A servo motor's encoder has its own bearings and rides on the shaft, so its body must be kept from turning while it follows about 0.03 mm of shaft runout, with no more than 5 N pushed onto those bearings. The motor's rear face has two M3 threads at 28.5 mm either side of the axis; the encoder body, 48 mm across, starts 7 mm behind that face and has two M3 threads on its sides, each in a 7 mm round pad that stands 1 mm high in a lengthwise flute 12 mm wide; the pads' faces are 22 mm from the axis, their threads 16 mm behind the motor's face and at right angles to the first pair. Its 14 mm hub passes through the middle, everything at the motor's face must stay within 34 mm radius, the encoder must be adjustable by 6° each way at assembly, and 10,000 sets are built a year.

Thin strip is soft when bent flat and stiff edge-on, and that is the whole idea. I stamp and form one piece from 0.3 mm hard 301 stainless: a ring with two legs down to the motor and two tabs up to the encoder, at right angles to each other.

The legs give in one direction, the tabs in the other, and the ring gives along the axis. Against turning, all four stand edge-on. I estimate about 80 and 110 N/mm across the shaft in the two directions, so 0.03 mm of runout costs some 3 N at most; that is still to be measured.

The ring is 38 mm outside and 27 inside, well clear of the hub, and floats 1 mm in front of the encoder. Legs and tabs are 10 mm wide.

Each foot has a slot 3.4 mm wide that lets its screw sit up to 3 mm either side of centre. At 28.5 mm radius that is 6° each way. The feet's corners reach 33.1 mm radius, inside the room given.

The model, in OpenSCAD:

```openscad
/*
Spring plate. Two legs to the motor's rear face give along X, two tabs to the encoder along Y, and the ring along the axis; against turning all stand edge-on.

Z points to the rear and starts at the ring's front face, 5.7 mm behind the motor's rear face (COVER_AT). The *_AT sizes count from the motor's front mounting face.
*/

$fn = 96;

CLEAR = 3.4;  // M3 clearance hole, ISO 273
FLANGE_T = 17;
HOUSING_L = 141;
REAR_AT = FLANGE_T + HOUSING_L;
SHIELD_L = 30;
COVER_AT = REAR_AT + SHIELD_L;
FOOT_R = 28.5;
ENCODER_AT = 195;
PAD_R = 22;
PAD_AT = 204;
SPRING_T = 0.3;
SPRING_BEND_R = 1.2;
SPRING_OD = 38;
SPRING_ID = 27;
SPRING_FLOAT = 1;  // between its ring and the encoder
SPRING_ARM_W = 10;
SPRING_LEG_X = 21;
SPRING_FOOT = [24, 32.5, 16];  // from, to, width
SPRING_SLOT = 6;
SPRING_FOOT_R = 2;
SPRING_AT = ENCODER_AT - SPRING_FLOAT - SPRING_T;
SPRING_DROP = SPRING_AT - COVER_AT;
SPRING_RISE = PAD_AT - SPRING_AT;

r = SPRING_BEND_R;
t = SPRING_T;
x = SPRING_LEG_X;
y = PAD_R;
low = -SPRING_DROP;
heel = SPRING_FOOT[0];
toe = SPRING_FOOT[1];
width = SPRING_FOOT[2];
eps = 0.05;

// Points on an arc around c, from angle a to angle b.
function arc(c, radius, a, b, steps = 24) =
    [for (i = [0:steps]) let (w = a + (b - a) * i / steps) c + radius * [cos(w), sin(w)]];

// The spring plate's flat middle, with its arms along X and Y.
module spring_ring(leg_reach, tab_reach) {
    difference() {
        offset(r = -1) offset(delta = 1) {
            circle(d = SPRING_OD);
            square([2 * leg_reach, SPRING_ARM_W], center = true);
            square([SPRING_ARM_W, 2 * tab_reach], center = true);
        }
        circle(d = SPRING_ID);
    }
}

// Bent strip from the ring down to the foot, as (x, z).
module leg() {
    upper = [x - r, -r];
    lower = [x + t + r, low + t + r];
    rotate([90, 0, 0])
        linear_extrude(SPRING_ARM_W, center = true)
            polygon(concat(
                [[x - r - 0.2 - eps, 0]],
                arc(upper, r, 90, 0),
                arc(lower, r + t, 180, 270),
                [[heel + eps, low], [heel + eps, low + t]],
                arc(lower, r, 270, 180),
                arc(upper, r + t, 0, 90),
                [[x - r - 0.2 - eps, t]]
            ));
}

module foot() {
    translate([0, 0, low])
        linear_extrude(t)
            difference() {
                translate([(heel + toe) / 2, 0])
                    offset(r = SPRING_FOOT_R)
                        square([toe - heel - 2 * SPRING_FOOT_R, width - 2 * SPRING_FOOT_R], center = true);
                hull()
                    for (side = [-1, 1])
                        translate([FOOT_R, side * SPRING_SLOT / 2])
                            circle(d = CLEAR);
            }
}

// Bent strip from the ring up to the encoder, as (y, z), with a round end and its screw hole.
module tab() {
    bend = [y - r, t + r];
    difference() {
        union() {
            rotate([90, 0, 90])
                linear_extrude(SPRING_ARM_W, center = true)
                    polygon(concat(
                        [[y - r - 0.2 - eps, 0]],
                        arc(bend, r + t, 270, 360),
                        [[y + t, SPRING_RISE], [y, SPRING_RISE]],
                        arc(bend, r, 360, 270),
                        [[y - r - 0.2 - eps, t]]
                    ));
            translate([0, y + t, SPRING_RISE])
                rotate([90, 0, 0])
                    cylinder(h = t, d = SPRING_ARM_W);
        }
        translate([0, y + t / 2, SPRING_RISE])
            rotate([90, 0, 0])
                cylinder(h = t + 2 * eps, d = CLEAR, center = true);
    }
}

union() {
    linear_extrude(t)
        spring_ring(x - r - 0.2, y - r - 0.2);
    for (turn = [0, 180])
        rotate([0, 0, turn]) {
            leg();
            foot();
            tab();
        }
}
```
